- Carries current from one resistor grid to the next in a stack.
- Datum: top face of the lower grid, on the centreline of the 16 mm gap that parts each grid's two legs.
- It connects the lower grid's leg at y = +8 mm and beyond to the upper grid's leg at y = -8 mm and beyond. The upper grid's underside is at z = 18 mm.
- Both grids are 1 mm stainless 304, solid for 54 mm inward from their shared end edge.
- It must not touch the other two legs, which differ from it by up to 33 V.
- 13 A continuous and 27 A for short spells, at grid temperature.
- Access is from the end edge only once the stack is built.
- 45,000 a year.

The current must cross the gap and climb one layer, so the strip becomes a Z: a lap on the lower leg, a slope across the gap, and a lap under the upper leg.

- The material is 304, 1 mm thick, like the grids. It welds to them readily and stands the same heat.
- At 15 mm wide the section is 15 mm², so 13 A is 0.9 A/mm². The link stays cooler than the resistor strips.
- The slope is 60 degrees and the overall length 50 mm. The bends end about 6 mm from the centreline, so each lap is flat before the leg begins and lies on it for 17 mm.
- Each lap passes the opposite leg with 17 mm of air.
- The lower lap is spot welded on the bench. The upper one is TIG welded from the end edge after stacking.
- A die stamps and bends it; the inside radius of 1.5 mm avoids cracks.

CAD program (OpenSCAD, mm):

```openscad
// Link.

$fn = 96;

RING_H = 18;
GRID_T = 1;  // 1.2 ohm a grid when cold
LINK_W = 15;
LINK_L = 50;
LINK_BEND_R = 1.5;
CRANK_ANGLE = 60;

function arc(centre, r, from, to) =
    let (steps = ceil($fn * abs(to - from) / 360))
    [for (i = [0 : steps])
        let (a = from + (to - from) * i / steps)
        centre + r * [cos(a), sin(a)]];

// The section that leads from the rear leg of one grid up to the front leg of the next.
module crank(length, thickness, radius) {
    low = thickness / 2;
    high = RING_H - thickness / 2;
    knee = (high - low) / tan(CRANK_ANGLE) / 2;
    mid_r = radius + thickness / 2;

    // Centre of the lower bend, seen from the middle of the section
    bend = [knee + mid_r * tan(CRANK_ANGLE / 2), low + mid_r - RING_H / 2];

    // One side of the strip; the other is the same, turned half a turn
    side = concat(
        [[length / 2, thickness - RING_H / 2]],
        arc(bend, radius, 270, 270 - CRANK_ANGLE),
        arc(-bend, radius + thickness, 90 - CRANK_ANGLE, 90),
        [[-length / 2, RING_H / 2]]
    );

    translate([0, RING_H / 2])
        polygon(concat(side, [for (p = side) -p]));
}

rotate([90, 0, 90])
    linear_extrude(height = LINK_W, center = true)
        crank(LINK_L, GRID_T, LINK_BEND_R);
```
